A cast cover closes the rear of a robot's elbow, where a motor and connectors live. The joint between cover and housing has to keep out coolant and dust to IP65, and it is opened whenever a connector needs attention.

From the centre of the cover's rim, which is 156 mm wide and 192 high with 18 mm corners: the housing's opening is 120 wide and reaches from 76 below to 89 above. Six M4 screws pass at 68 to either side, at heights −68, 0 and +68. The cover's wall is 4 mm thick, with columns round the screws. A rubber cable grommet fills a 32 mm notch in its lower edge, flush with the rim. Both faces are milled flat, and the space allowed between them is 0.8 mm. Yearly need: 200.

Milled faces 0.8 mm apart call for a thin flat seal: nitrile sheet of 1 mm, squeezed by a fifth. It resists coolant and oil, and laser cutting needs no die.

The outline is 154 × 190 with 17 mm corners, 1 mm inside the cover's rim all round, so no rubber shows or gets pinched. That leaves about 3 mm of contact on the cover's wall. The inside follows the housing's opening, 120 × 165. The sides are then 17 mm wide, enough for 4.5 mm screw holes with rubber on both sides of them.

The top strip is the weak place. It is only 6 mm wide, and the screws are 136 mm apart there, so the spray test should aim at it. The grommet is a second one: it is rubber itself and gives way, so the sheet against it is squeezed by much less than a fifth. The spray test should aim there too.

The part in CadQuery (millimetres):

```python
"""Elbow gasket, flat on z = 0 with y up. The centre of the cover's rim is at (0, 172)."""

import cadquery as cq

GASKET = 1
CLEAR = {3: 3.4, 4: 4.5, 5: 5.5, 6: 6.6, 8: 9, 10: 11, 12: 13.5}

ELBOW_LOW = 75
ELBOW_HIGH = 269
ELBOW_HALF = 78
ELBOW_OPENING = (120, 96, 261)
ELBOW_COVER_TAPS = [(y, z) for y in (-68, 68) for z in (104, 172, 240)]


def rounded(wide, high, corner, at=(0, 0)):
    """A gasket-thick rectangle with round corners."""
    return (
        cq.Workplane("XY")
        .box(wide, high, GASKET, centered=(True, True, False))
        .edges("|Z")
        .fillet(corner)
        .translate((at[0], at[1], 0))
    )


def elbow_cover_outline(inset=0):
    return rounded(2 * (ELBOW_HALF - inset), ELBOW_HIGH - ELBOW_LOW - 2 - 2 * inset, 18 - inset, (0, (ELBOW_HIGH + ELBOW_LOW) / 2))


wide, low, high = ELBOW_OPENING

opening = rounded(wide, high - low, 6, (0, (high + low) / 2))
holes = cq.Workplane("XY").pushPoints(ELBOW_COVER_TAPS).circle(CLEAR[4] / 2).extrude(GASKET)

result = elbow_cover_outline(1).cut(opening).cut(holes)
```
